- Holds one end of a slide's steel dust strip, 30 mm wide and 0.1 mm thick, on a flat metal rib 20.6 mm wide.
- Beside the rib, the slide's side covers carry the strip's edges at the same height. Their shoulders stand 30.6 mm apart and 0.3 mm above the rib.
- Datum: midway between two M3 screws, which stand 14 mm apart across the strip. Their thin heads are 9.5 mm in diameter.
- At one end of the slide the clamp must shift 1.5 mm each way along the strip before it is tightened. There it pushes against the strip's turned-up tip, which stands 1.3 mm above the rib and is bent to a 0.4 mm inside radius, with 5 N.
- At the other end, where the strip is fixed, a wall stands 6 mm from the screws' centres and 1.8 mm above the rib.
- A moving cover comes within 11.5 mm of the screws' centres, measured along the strip, and up to 4 mm nearer in a hard hit on the end stop.
- Exposed to chips and dust, and in plain view.
- Two per slide, 2,000 a year.

This is a flat plate in view of the user, so it is laser-cut from stainless 304 and tumbled. It needs no coating and no press tool.

It is 30 mm wide, to hold the strip to its edges, and 12 mm long. With 1.5 mm of shift it reaches 7.5 mm from the screws, which leaves the moving cover those 4 mm. Its 1.2 mm thickness plus the strip's 0.1 mm comes level with the turned-up tip, so the tip doesn't stand proud. The plate's lower edge pushes in the tip's 0.4 mm bend, so the screws are first run down until the plate can just slide, and it can't ride up.

The slots are 6.4 x 3.4 mm: an M3 clearance hole plus 1.5 mm each way. At full shift a slot's end lies 4.7 mm from the screw's centre, just hidden by the 4.75 mm radius of the head.

The fixed end needs no shift to draw the strip, but the same plate does both jobs. Its end, 6 mm from the screws, would just meet the wall there, and the slots let it sit a little clear.

The model, in build123d:

```python
"""Strip clamp."""

from build123d import *

CLEAR = {2.5: 2.7, 3: 3.4, 4: 4.5, 5: 5.5}
STRIP_W = 30
STRIP_TAKE_UP = 1.5  # each way: the front clamp slides on its slots and draws the strip to 5 N by its turned-up end
CLAMP_L, CLAMP_T, CLAMP_R, CLAMP_SCREW_Y = 12, 1.2, 0.6, 7
CLAMP_SLOT_L = CLEAR[3] + 2 * STRIP_TAKE_UP  # hidden under the screws' heads

with BuildPart() as clamp:
    with BuildSketch():
        RectangleRounded(CLAMP_L, STRIP_W, CLAMP_R)
        with GridLocations(0, 2 * CLAMP_SCREW_Y, 1, 2):
            SlotOverall(CLAMP_SLOT_L, CLEAR[3], mode=Mode.SUBTRACT)
    extrude(amount=CLAMP_T)

result = clamp.part
```
